A heavy pump cradle swings on two pivots and is held in one of three settings. This part is the fixed half of one pivot's lock. Positions are from the pivot axis, with angles anticlockwise from outboard and up at 90 degrees.

- It sits on the end of a fixed boss of 150 mm in stainless steel 316, round an 89.2 mm journal.
- The cradle's flat disc lies against it. In the middle setting, the disc's three M24 bolts stand at 108 mm radius, at 90, 210 and 330 degrees.
- The cradle turns 13.5 degrees anticlockwise and 76.5 degrees clockwise from there, and must stop at both ends.
- The disc has 25.5 mm pin holes at 180 mm radius, straight down and 38.25 degrees to each side. One 25 mm pin must hold each setting.
- The moment is 9.6 kN m at each pivot.
- It works in seawater. Eight are needed a year.

The bolts have to clamp at any setting, so they run in three curved slots, 26 mm wide. Each slot's centre line spans 88.9 degrees. With the bolt's 2 mm of play that gives 90 degrees of swing, and the slot ends serve as the stops. About 32 mm of plate remains between neighbouring slots.

The pin takes 9.6 kN m / 0.18 m = 53 kN. In 25 mm plate that is 85 MPa of bearing pressure, which S355 carries easily. Three pin holes are enough: the disc's outboard hole serves the middle and last settings, and its lowest hole serves the first. They lie in a square tail that reaches 220 mm below the pivot, under a round head of 150 mm radius.

The outline and slots are laser-cut. The pin holes are drilled through with the cradle set, so that they line up. The flange is welded to the boss while bolted to the disc, which seats the two faces. As this joins S355 to stainless steel, the filler is 309L; a plain steel filler would make a hard weld that can crack.

The part in build123d (millimetres):

```python
"""Swivel flange. Its +x points outboard. The slots' ends stop the cradle upright and level; a pin through its tail holds each setting.
It is welded while bolted to the cradle's disc, so that the two seat; their faces are kept greased."""

import math
from build123d import *

LEAN, SWING = 13.5, 90  # pumps from upright as set, and from upright to level
SWIVEL_R = 150
SWIVEL_T = 25
SWIVEL_BOLT_R = 108
SWIVEL_BOLT = 24
SWIVEL_SLOT = 26
TRUNNION_D = 90
LOCK_R = 180
LOCK_TAIL = 220
PIN_HOLE = 25.5


def sin(angle):
    return math.sin(math.radians(angle))


def cos(angle):
    return math.cos(math.radians(angle))


LOCK_HALF = (SWING - LEAN) / 2
SWIVEL_ARC = SWING - math.degrees((SWIVEL_SLOT - SWIVEL_BOLT) / SWIVEL_BOLT_R)


def lock_points(*angles):
    """Pin holes round a pivot, by their angle from plumb toward -x."""
    return [(-LOCK_R * sin(angle), -LOCK_R * cos(angle)) for angle in angles]


def round_head(radius, drop):
    """A round head on the origin, with a square tail below it."""
    with BuildSketch() as outline:
        Rectangle(2 * radius, drop, align=(Align.CENTER, Align.MAX))
        fillet(outline.vertices().group_by(Axis.Y)[0], 20)
        Circle(radius)
    return outline.sketch


FLANGE_LOCKS = lock_points(-LOCK_HALF, -LEAN, LOCK_HALF)  # for the pump leaning, upright and level

with BuildPart() as flange:
    with BuildSketch():
        add(round_head(SWIVEL_R, LOCK_TAIL))
        Circle(TRUNNION_D / 2 + 0.5, mode=Mode.SUBTRACT)
        with PolarLocations(0, 3, start_angle=LEAN - SWING / 2):
            SlotArc(CenterArc((0, 0), SWIVEL_BOLT_R, 90 - SWIVEL_ARC / 2, SWIVEL_ARC), SWIVEL_SLOT, mode=Mode.SUBTRACT)
    extrude(amount=SWIVEL_T)
    with Locations(*FLANGE_LOCKS):
        Hole(PIN_HOLE / 2)

result = flange.part
```
